Rain that gets under a mowing robot's hood must not reach its battery, which lies below a hatch of 151 x 101 mm with 8 mm corner radii in a flat plastic lid. Round the opening stands an upstand 5 mm high, its outer face 2 mm outside the edge; a 3 mm thick plastic cover, domed to clear it, lands on four 8.4 mm bosses, which stop it 1.3 mm above the lid, and whose centres lie 10.5 mm beyond the short sides, 172 mm apart across the hatch with no screw between. Design the seal for this gap, for 30,000 mowers a year; it must survive years outdoors and an occasional opening.

With 172 mm between screws, the cover is easily bowed, so the seal has to be soft rather than strong. I choose closed-cell EPDM sponge: it resists weather, and water can't soak through its cells.

It is 2 mm thick. The bosses stop the cover at 1.3 mm, a squeeze of 35%, however hard the screws are driven.

The ring starts 2.3 mm outside the opening, so it drops over the upstand with 0.3 mm of room and is located by it. It ends at 6 mm, just inside the bosses, which gives a band 3.7 mm wide without any screw holes. It is cut in one piece from sheet with a steel-rule die, because a joint would be the first place to leak.

CAD program (CadQuery, mm):

```python
"""Battery gasket. Lies round the hatch's upstand; the cover squeezes it.

Drawn uncompressed in its place on the mower, z up: the lid's top is at z = 181, and the hatch's middle at x = 0, y = 14.5.
"""

import cadquery as cq

FLOOR = 3
RIM_Z = 178
SPONGE_T = 2
HATCH = (-75.5, 75.5, -36, 65, 8)  # x0, x1, y0, y1, corner radius
HATCH_SEAL = (2.3, 6)


def prism(z0, z1, margin):
    """The hatch's rounded rectangle from z0 to z1, with its sides moved outward by margin."""
    x0, x1, y0, y1, r = HATCH
    return (
        cq.Workplane("XY", origin=((x0 + x1) / 2, (y0 + y1) / 2, z0))
        .rect(x1 - x0 + 2 * margin, y1 - y0 + 2 * margin)
        .extrude(z1 - z0)
        .edges("|Z")
        .fillet(r + margin)
    )


low = RIM_Z + FLOOR
gasket = prism(low, low + SPONGE_T, HATCH_SEAL[1]).cut(prism(low, low + SPONGE_T, HATCH_SEAL[0]))

result = gasket
```
